A die-cast module must touch the roof of the cage that it slides into, rear end first, so that its shell is grounded. This part makes that contact.
- It lies in a recess on top of the casting, 11.7 wide, 19.1 long and 0.1 deep.
- The cage's roof is 0.35 to 0.5 above the recess floor.
- Contacts may be 2.0 wide at most, by the module standard.
- Four slots go through the roof, which is 0.9 thick under the recess: one near each side edge at the front, and two at the rear, 3.1 each side of the middle. Their upper edges are sloped. Under the roof there is free space until the board goes in.
- Nothing may catch on the cage in either direction, over repeated swaps.
- 200,000 a year, 0 to 70 °C.

The recess is 0.1 deep, so the panel is 0.1 hard 301 stainless strip, stamped and formed in a progressive die. The frame then lies flush and only the contacts stand up.

There are two fingers, each 2.0 wide, the most allowed. They are rooted at the rear, so the cage's edge meets the root first and rides up the slope. Each is an arch whose top stands 0.89 above the recess floor, so a roof at 0.5 presses it by 0.39. The free tip is flat and lies on the floor of the recess, where it can slide forward as the arch flattens; 0.5 of window ahead of it gives the room.

Four lugs hold the panel. They go down through the slots and are then bent 60 degrees round the lower edges. Their tips are free underneath, so they can be overbent to allow for springback.

The model, in CadQuery:

```python
"""Ground spring panel. Spring-steel panel with two arched fingers; its four lugs are bent under the roof after fitting."""

from math import cos, radians, sin, tan
import cadquery as cq

HEIGHT = 8.55
ROOF_T = 1
ROOF_Z = HEIGHT - ROOF_T
SEAM = 0.1
PANEL_T, PANEL_R, PANEL_W, PANEL_Y, PANEL_END = 0.1, 0.6, 11.5, 14, 32.9
FINGER_W, FINGER_X, FINGER_ROOT, FINGER_SLIT, FINGER_WINDOW = 2, 2.45, 28.9, 0.3, 17.3
FINGER_PATH = [(FINGER_ROOT, 0), (28.5, 0), (23.7, 1.25), (18.8, 0), (17.8, 0)]  # y, and how far it stands up; the tip lies flat, clear of the cage's roof
FINGER_RADII = [1, 14, PANEL_R]
SIDE_LUG_X, SIDE_LUG_Y, SIDE_LUG_W = 4.6, 16.4, 1.2
REAR_LUG_X, REAR_LUG_Y, REAR_LUG_W = 3.1, 31.7, 2.2
LUG_RELIEF_Y = 30.3
LUG_L = 0.9
LUG_BEND = 60
LUG_R = 0.4
PANEL_Z = HEIGHT - PANEL_T


def span(u0, u1, v0, v1):
    """A rectangle of flat sheet, by its edges."""
    return cq.Workplane("XY", origin=(u0, v0, 0)).rect(u1 - u0, v1 - v0, centered=False).extrude(PANEL_T)


def strip(section, points, radii, thickness):
    """The edge view of bent sheet, from its middle line and inside radii."""
    points = [cq.Vector(*p) for p in points]
    runs = [(b - a).normalized() for a, b in zip(points, points[1:])]
    sides = [cq.Vector(-d.y, d.x) * (thickness / 2) for d in runs]

    # start and end of each bend on the middle line
    bends = []
    for i, r in enumerate(radii):
        setback = (r + thickness / 2) * tan(runs[i].getAngle(runs[i + 1]) / 2)
        corner = points[i + 1]
        bends.append((corner - runs[i] * setback, corner + runs[i + 1] * setback))

    # out along one face of the sheet, back along the other
    p = points[0] + sides[0]
    section = section.moveTo(p.x, p.y)
    for i, (start, end) in enumerate(bends):
        p = start + sides[i]
        section = section.lineTo(p.x, p.y).tangentArcPoint(end + sides[i + 1], relative=False)
    for p in (points[-1] + sides[-1], points[-1] - sides[-1]):
        section = section.lineTo(p.x, p.y)
    for i, (start, end) in reversed(list(enumerate(bends))):
        p = end - sides[i + 1]
        section = section.lineTo(p.x, p.y).tangentArcPoint(start - sides[i], relative=False)
    p = points[0] - sides[0]
    return section.lineTo(p.x, p.y).close()


folded = True

mid, under = PANEL_T / 2, ROOF_Z - PANEL_Z
out = PANEL_R + mid


def lug(section, root):
    if folded:
        tip = (root + out - LUG_L * sin(radians(LUG_BEND)), under - LUG_L * cos(radians(LUG_BEND)))
        return strip(section, [(root - SEAM, mid), (root + out, mid), (root + out, under), tip], [PANEL_R, LUG_R], PANEL_T)
    return strip(section, [(root - SEAM, mid), (root + out, mid), (root + out, under - LUG_L)], [PANEL_R], PANEL_T)


rear_x0, rear_x1 = REAR_LUG_X - REAR_LUG_W / 2, REAR_LUG_X + REAR_LUG_W / 2

panel = (
    span(0, PANEL_W / 2, PANEL_Y, PANEL_END)
    .cut(span(SIDE_LUG_X, PANEL_W / 2, PANEL_Y, SIDE_LUG_Y + SIDE_LUG_W / 2 + FINGER_SLIT))
    .cut(span(rear_x0 - FINGER_SLIT, rear_x1 + FINGER_SLIT, REAR_LUG_Y - FINGER_SLIT, PANEL_END))
    .cut(span(rear_x1, rear_x1 + FINGER_SLIT, LUG_RELIEF_Y, PANEL_END))
    .union(span(rear_x0, rear_x1, LUG_RELIEF_Y, REAR_LUG_Y))
    .cut(span(FINGER_X - FINGER_W / 2 - FINGER_SLIT, FINGER_X + FINGER_W / 2 + FINGER_SLIT, FINGER_WINDOW, FINGER_ROOT))
)

finger = strip(
    cq.Workplane("YZ").workplane(offset=FINGER_X),
    [(y, mid + up) for y, up in FINGER_PATH],
    FINGER_RADII,
    PANEL_T,
).extrude(FINGER_W / 2, both=True)
side_lug = lug(cq.Workplane("XZ").workplane(offset=-SIDE_LUG_Y), SIDE_LUG_X).extrude(SIDE_LUG_W / 2, both=True)
rear_lug = lug(cq.Workplane("YZ").workplane(offset=REAR_LUG_X), REAR_LUG_Y).extrude(REAR_LUG_W / 2, both=True)

panel = panel.union(finger).union(side_lug).union(rear_lug).mirror("YZ", union=True)

result = panel
```
